- Filter panel for the rear wall of a pool robot's dirt basket.
- Holds back sand of 0.15 mm and lets water through from inside to outside.
- Datum: foot of the opening, on its centre line, in the plane of the wall.
- The opening is 142 mm high, 143 mm wide at the foot and 163 mm at the top. An upright bar 6 mm wide divides it, on the outer side of the panel.
- The basket's moulded wall is 2.2 mm thick. At least 4.5 mm of it is free round the opening, and the panel must lie flush with its inner face.
- When the filter is clogged, up to 5 kPa pushes the panel outward.
- The owner hoses it clean. Chlorinated water.
- 40,000 a year.

Sand of 0.15 mm needs openings below that, and a perforated plastic wall can't be moulded so fine. Woven polyester of 100 micron does it with a margin and is only 0.3 mm thick.

One panel spans both halves of the opening. Two panels would add two more edges to seal at the bar. Clogged, the panel carries 0.005 x 142 x 147 = 104 N, and the bar outside it halves the free width.

It is cut on a steel-rule die as a trapezium with rounded corners. It overlaps the opening by 3.5 mm along every side and by about 2.7 mm at the rounded corners, so it measures about 149 mm high, 150 mm wide at the foot and 170 mm at the top. That border lies in the mould while the basket's frame is moulded over it, which holds the cloth without glue or a clamping frame and leaves the inside flush for rinsing.

The part in CadQuery (millimetres):

```python
"""Rear mesh. The origin is on the opening's centre line, 7.7 mm below its foot; y runs down the wall, and z outward from its inner face."""

import math
import cadquery as cq

BASKET_PROFILE = [(-105, 220), (-103, 167), (-63, 167), (-40, 80), (2, 80), (33, 260)]
BASKET_HALF, BASKET_TAPER, BASKET_WALL = 90.5, 4, 2.2
MESH_T, MESH_LAP = 0.3, 3.5
REAR_WINDOW = (88, 228)


def tan(degrees):
    return math.tan(math.radians(degrees))


def basket_half(z):
    return BASKET_HALF - (BASKET_PROFILE[-1][1] - z) * tan(BASKET_TAPER)


def on_wall(z):
    """The mesh's y at a height z of the basket, measured along the rear wall's inner face."""
    (y0, z0), (y1, z1) = BASKET_PROFILE[4:6]
    return (BASKET_WALL * (y1 - y0) - (z - z0) * math.hypot(y1 - y0, z1 - z0)) / (z1 - z0)


edge, radius = 7, 2 + 2
low, high = REAR_WINDOW
low_half, high_half = basket_half(low) - edge, basket_half(high) - edge

result = (
    cq.Workplane("XY")
    .polyline([
        (-high_half, on_wall(high)),
        (high_half, on_wall(high)),
        (low_half, on_wall(low)),
        (-low_half, on_wall(low)),
    ])
    .close()
    .offset2D(MESH_LAP, "intersection")
    .extrude(MESH_T)
    .edges("|Z")
    .fillet(radius + MESH_LAP)
)
```
